On a drone's right tail boom, a 35 mm carbon tube, this part carries the foot of a fin that rises 41° toward the centre line, and it touches the ground at each landing. Distances count aft from the tube's rear end: a 5 mm metal tube, 43 mm long, crosses the boom level at −76 mm; the fin's 0.4 mm skins start 38 mm from the boom's axis, with a 262 mm chord from −36 mm; the fin's 8 mm spar lies at 34 mm and its 3 mm hinge rod at 149 mm; and a tail cone of 32 mm radius begins at 114 mm, where its 0.9 mm wall slides over this part's end and is held by two 2.2 mm tapping screws at 120 mm, square to the fin. An 8 mm pushrod enters from ahead, 27 mm below the axis and 4 mm outboard, and pushes a crank on the hinge with up to 62 N, while air loads the fin with 26 N; 120 are made a year.

Boom, fin, hinge and ground all meet here at odd angles, so one PA12 print replaces a jigged assembly.

The body is a barrel 64 mm across with a 1 mm wall. The boom slides 95 mm into a 35.3 mm seat, which hangs between a front wall and a rear wall, so fin loads reach the tube as a couple over a long base. A slit collar 14 mm long closes the play at the seat's front end with one screw; at the rear wall 0.3 mm of it stays.

Beside the collar the neck is 42.4 mm wide. The 43 mm cross tube stands 0.3 mm proud at each end, so a bolt through it is tightened on metal and can't crush the neck.

A stub with a thin lip takes the fin's skins, and a socket takes the spar. The hinge bracket is 5 mm thick, with a strut to the spar's socket for the pushrod's force. A slot 18 mm wide lets the rod in. Underneath, a heel 6 mm deep meets the ground.

The model, in FreeCAD:

```python
"""Tail fitting right. The boom's axis is x = z = 0, z is up, and y counts aft from the aircraft's nose: the boom's rear end lies at y = 2036."""

import math
import FreeCAD as App
import Part
from FreeCAD import Vector

FIN_WALL = 0.4
CAP_WALL = 1.2
SEAM = 0.09
BOND = 0.12
SEAT = 0.3
EDGE = 0.9
BOOM_X = 480
BOOM_D = 35
BOOM_ENDS = (838, 2036)
FIN_RISE, FIN_HINGE = 41, 0.7
FIN = BOOM_X / math.cos(math.radians(FIN_RISE))
FIN_ROOT, FIN_TIP = (2000, 2265, 12, 12), (1995, 2205, 9, 9)
FIN_SKIN = (38, 588)
LIP = 9
HINGE_D = 3
FIN_SPAR = (8, 7)
BOOM = (BOOM_D, 34)
FIN_SPAR_Y = 2070
BALL_HALF = 4.5
RUDDER_LINK = -13
COLLAR, NECK, NECK_W = 14, 10, 42.4
CRUSH_TUBE = (5, 3.2)
TAIL_R, TAIL_FRONT, TAIL_JOINT, TAIL_END = 32, 1965, 2150, 2264


def steps(a, b, count):
    return [a + (b - a) * k / count for k in range(count + 1)]


def blend(a, b, share):
    return [p + (q - p) * share for p, q in zip(a, b)]


def foil(lead, trail, up, low, a):
    """A point (y, z) of a wing section with NACA four-digit thickness; a runs from -1 at the upper trailing edge over 0 at the nose to 1."""
    t = a * a
    h = 2.969 * abs(a) - 1.26 * t - 3.516 * t ** 2 + 2.843 * t ** 3 - 1.036 * t ** 4
    return lead + (trail - lead) * t, up * h + EDGE * t if a < 0 else -low * h - EDGE * t


def fin_at(u, a):
    return foil(*blend(FIN_ROOT, FIN_TIP, u / FIN), a)


def inward(shape, s, a):
    """The inward normal within the section at s, and how fast the surface moves that way along s."""
    (u0, v0), (u1, v1), (u2, v2), (u3, v3) = shape(s, a - 0.001), shape(s, a + 0.001), shape(s - 0.1, a), shape(s + 0.1, a)
    run = math.hypot(u1 - u0, v1 - v0)
    nu, nv = (v0 - v1) / run, (u1 - u0) / run
    return nu, nv, ((u3 - u2) * nu + (v3 - v2) * nv) / 0.2


def inset(shape, s, a, depth):
    """The point that lies depth under the surface."""
    (u, v), (nu, nv, slope) = shape(s, a), inward(shape, s, a)
    d = depth * math.hypot(1, slope)
    return u + nu * d, v + nv * d


def profile(shape, s, depth=0, end=1.0, count=40):
    """A wing section at x = s, as far back as that share of the chord."""
    points = [Vector(s, *inset(shape, s, a, depth)) for a in steps(-math.sqrt(end), math.sqrt(end), count)]
    rear = shape(s, math.sqrt(end))[0]
    points[0].y = points[-1].y = rear
    curve = Part.BSplineCurve()
    curve.interpolate(Points=points, Parameters=steps(0.0, float(count), count))
    return Part.Wire([curve.toShape(), Part.LineSegment(points[-1], points[0]).toShape()])


def share_at(shape, s, y):
    return (y - shape(s, 0)[0]) / (shape(s, 1)[0] - shape(s, 0)[0])


def wing_body(shape, stations, depth=0, end=1.0):
    return Part.makeLoft([profile(shape, s, depth, end) for s in stations], True, True)


def slab(x0, x1, y0, y1, z0, z1):
    return Part.makeBox(x1 - x0, y1 - y0, z1 - z0, Vector(x0, y0, z0))


def plate(x0, x1, points):
    """A plate from x0 to x1 whose outline is given in y and z."""
    corners = [Vector(x0, y, z) for y, z in points]
    return Part.Face(Part.makePolygon(corners + corners[:1])).extrude(Vector(x1 - x0, 0, 0))


def bar(d, start, end):
    way = Vector(end) - Vector(start)
    return Part.makeCylinder(d / 2, way.Length, Vector(start), way)


def bore(d, start, end, lead=0.4):
    """A hole from start to end with a lead-in at start."""
    return bar(d, start, end).fuse(Part.makeCone(d / 2 + lead, d / 2, lead, Vector(start), Vector(end) - Vector(start)))


def turned(points, r):
    """A solid of revolution round the boom's axis from an outline in x and y; r rounds its second corner, at the front outside."""
    points = [Vector(x, y, 0) for x, y in points]
    first, corner = points[:2]
    start, end = corner + Vector(-r, 0, 0), corner + Vector(0, r, 0)
    short = r * (1 - math.sqrt(0.5))
    edges = [Part.LineSegment(first, start).toShape(), Part.Arc(start, corner + Vector(-short, short, 0), end).toShape()]
    edges += Part.makePolygon([end] + points[2:] + [first]).Edges
    return Part.Face(Part.Wire(edges)).revolve(Vector(0, 0, 0), Vector(0, 1, 0), 360)


def hinge_plane(shape, span, share):
    """X runs along the hinge line, which lies half way between the skins."""
    root, tip = (Vector(u, *blend(shape(u, -math.sqrt(share)), shape(u, math.sqrt(share)), 0.5)) for u in (0, span))
    return App.Placement(root, App.Rotation(Vector(1, 0, 0), tip - root))


FIN_AXIS = hinge_plane(fin_at, FIN, FIN_HINGE)
FIN_UP = App.Placement(Vector(0, 0, 0), App.Rotation(Vector(0, 1, 0), FIN_RISE - 180)).toMatrix()
HINGE_BORE = HINGE_D + 0.2
CRANK_FACE = RUDDER_LINK + BALL_HALF
PILOT_HOLE = 1.7
TAP_L = 6.5
CLAMP_Z, CLAMP_W, BOOM_SEAT = BOOM_D / 2 + 7.5, 11, BOOM_D + SEAT


def collar():
    """A slit clamp round the boom, from y = 0 to COLLAR; a cut across its upper half lets it close."""
    lug = slab(-CLAMP_W / 2, CLAMP_W / 2, 0, COLLAR, BOOM_D / 2 - 12, BOOM_D / 2 + 12)
    lug = lug.makeFillet(2, [e for e in lug.Edges if e.CenterOfMass.z > BOOM_D / 2 + 11.9 and abs(e.CenterOfMass.x) > 1])
    part = bar(BOOM_SEAT + 8, (0, 0, 0), (0, COLLAR, 0)).fuse(lug).removeSplitter()
    return part.cut([slab(-1, 1, -1, COLLAR + 1, 0, 40), slab(-30, 30, -1, 1, 0, 40), bar(3.4, (-20, COLLAR / 2, CLAMP_Z), (20, COLLAR / 2, CLAMP_Z))])


TAIL_WALL, CONE_WALL, TAIL_SPIGOT, ROD_SLOT = 1, 0.9, 12, (4.5, 18, 2062)
TAIL_BOLT_Y, HEEL = TAIL_FRONT - NECK / 2, (5, 6)  # the skid under each tail fitting: width and depth
HINGE_START = RUDDER_LINK - 1
CONE_Y = TAIL_JOINT + TAIL_SPIGOT / 2


def make_tail_fitting_left():
    """Its origin lies on the boom's axis. It is clamped and bolted to the boom, whose seat hangs in two walls, and carries the fin's root and lower hinge."""
    axis, edge, inside, spigot = FIN_UP * FIN_AXIS.toMatrix(), FIN_SKIN[0] - SEAM, TAIL_R - TAIL_WALL, TAIL_R - CONE_WALL - 0.2
    end = share_at(fin_at, edge, TAIL_JOINT - 2)
    stub = wing_body(fin_at, (TAIL_R - 6, edge), 0, end).transformed(FIN_UP)
    lip = wing_body(fin_at, (edge - 2, edge + LIP), FIN_WALL + BOND, end - 0.005).transformed(FIN_UP)
    stub_room = wing_body(fin_at, (TAIL_R - 8, edge + LIP + 2), FIN_WALL + 1.2, end - 0.02).transformed(FIN_UP)
    clamp = collar().rotated(Vector(0, 0, 0), Vector(0, 0, 1), 180).translated(Vector(0, TAIL_FRONT - NECK, 0))
    outer = turned([(0, TAIL_FRONT), (TAIL_R, TAIL_FRONT), (TAIL_R, TAIL_JOINT), (spigot, TAIL_JOINT), (spigot, TAIL_JOINT + TAIL_SPIGOT - 0.6),
                    (spigot - 0.6, TAIL_JOINT + TAIL_SPIGOT), (0, TAIL_JOINT + TAIL_SPIGOT)], 9)
    room = turned([(BOOM_SEAT / 2 + 1, TAIL_FRONT + 1.5), (inside, TAIL_FRONT + 1.5), (inside, TAIL_JOINT - 3.5), (spigot - CAP_WALL, TAIL_JOINT - 1.5),
                   (spigot - CAP_WALL, TAIL_END), (0, TAIL_END), (0, BOOM_ENDS[1]), (BOOM[1] / 2 - 2, BOOM_ENDS[1]),
                   (BOOM[1] / 2 - 2, BOOM_ENDS[1] + 1.2), (BOOM_SEAT / 2 + 1, BOOM_ENDS[1] + 1.2)], 8.5)

    web_end = CRANK_FACE - 0.5
    bracket = plate(HINGE_START, web_end, [(-37, -TAIL_R), (-25, -TAIL_R), (3.4, -2.2), (0, 4), (-37, -8)])
    bracket = bracket.fuse(bar(8.4, (HINGE_START, 0, 0), (web_end, 0, 0)))
    bracket = bracket.fuse(slab(HINGE_START, web_end, FIN_SPAR_Y - FIN_AXIS.Base.y, 0, -2.5, 2.5))  # a strut to the spar takes the pushrod's force
    web = bracket.removeSplitter().transformed(axis).common(bar(2 * inside - 1.4, (0, TAIL_FRONT, 0), (0, TAIL_END, 0)))

    part = outer.fuse(stub).fuse(lip).removeSplitter()
    part = part.cut(room).cut(stub_room)

    wall = bar(2 * (TAIL_R - 0.3), (0, BOOM_ENDS[1], 0), (0, BOOM_ENDS[1] + CAP_WALL, 0))
    wall = wall.cut(bar(BOOM_SEAT + 1, (0, BOOM_ENDS[1] - 1, 0), (0, BOOM_ENDS[1] + CAP_WALL + 1, 0)))
    wall = wall.cut(slab(ROD_SLOT[0] - ROD_SLOT[1] / 2, ROD_SLOT[0] + ROD_SLOT[1] / 2, BOOM_ENDS[1] - 1, BOOM_ENDS[1] + CAP_WALL + 1,
                         -BOOM_SEAT / 2 - 1.2 - TAIL_R, -BOOM_SEAT / 2 - 1.2))
    part = part.fuse(wall).removeSplitter()

    heel = plate(-HEEL[0] / 2, HEEL[0] / 2, [(FIN_SPAR_Y, 0.5 - TAIL_R), (TAIL_JOINT - 25, -TAIL_R - HEEL[1]), (TAIL_JOINT - 3, -TAIL_R - HEEL[1]), (TAIL_JOINT - 1, 0.5 - TAIL_R)])
    part = part.fuse(heel)
    part = part.fuse(bar(BOOM_SEAT + 6, (0, TAIL_FRONT - NECK, 0), (0, TAIL_FRONT + 1, 0)))
    part = part.fuse(bar(9, (-NECK_W / 2, TAIL_BOLT_Y, 0), (NECK_W / 2, TAIL_BOLT_Y, 0))).removeSplitter()
    for side in (1, -1):
        part = part.cut(bore(CRUSH_TUBE[0] + 0.2, (side * NECK_W / 2, TAIL_BOLT_Y, 0), (0, TAIL_BOLT_Y, 0), 0.3))

    part = part.fuse(bar(FIN_SPAR[0] + 2.2, (-inside + 0.2, FIN_SPAR_Y, 0), (edge + LIP, FIN_SPAR_Y, 0)).transformed(FIN_UP)).removeSplitter()
    part = part.fuse(slab(TAIL_R - 3, edge + LIP, FIN_SPAR_Y - 0.5, FIN_SPAR_Y + 0.5, -11, 11).transformed(FIN_UP)).removeSplitter()
    part = part.fuse(web).removeSplitter()
    for side in (1, -1):
        part = part.fuse(bar(5.2, (0, CONE_Y, side * (TAIL_R - CONE_WALL - 0.6)), (0, CONE_Y, side * (TAIL_R - TAP_L - 0.5))).transformed(FIN_UP))
    part = part.fuse(clamp).removeSplitter()

    for side in (1, -1):
        part = part.cut(bar(PILOT_HOLE, (0, CONE_Y, side * TAIL_R), (0, CONE_Y, side * (TAIL_R - 8))).transformed(FIN_UP))
    part = part.cut(bore(BOOM_SEAT, (0, TAIL_FRONT - NECK - COLLAR, 0), (0, BOOM_ENDS[1], 0), 0.8))
    part = part.cut(bore(FIN_SPAR[0] + SEAT, (edge + LIP, FIN_SPAR_Y, 0), (-24, FIN_SPAR_Y, 0)).transformed(FIN_UP))
    part = part.cut(bore(HINGE_BORE, (HINGE_START, 0, 0), (CRANK_FACE, 0, 0)).transformed(axis))

    # way for the pushrod
    x, r, z = ROD_SLOT[0], ROD_SLOT[1] / 2, -BOOM_SEAT / 2 - 2.4
    front, rear = TAIL_FRONT - NECK - COLLAR - 5, ROD_SLOT[2] - r
    left, right = Vector(x - r, rear, z), Vector(x + r, rear, z)
    sides = Part.makePolygon([left, Vector(x - r, front, z), Vector(x + r, front, z), right]).Edges
    slot = Part.Wire(sides + [Part.Arc(right, Vector(x, rear + r, z), left).toShape()])
    part = part.cut(Part.Face(slot).extrude(Vector(0, 0, -TAIL_R)))
    return part.removeSplitter()


result = make_tail_fitting_left().mirror(Vector(0, 0, 0), Vector(1, 0, 0))
Part.show(result)
```
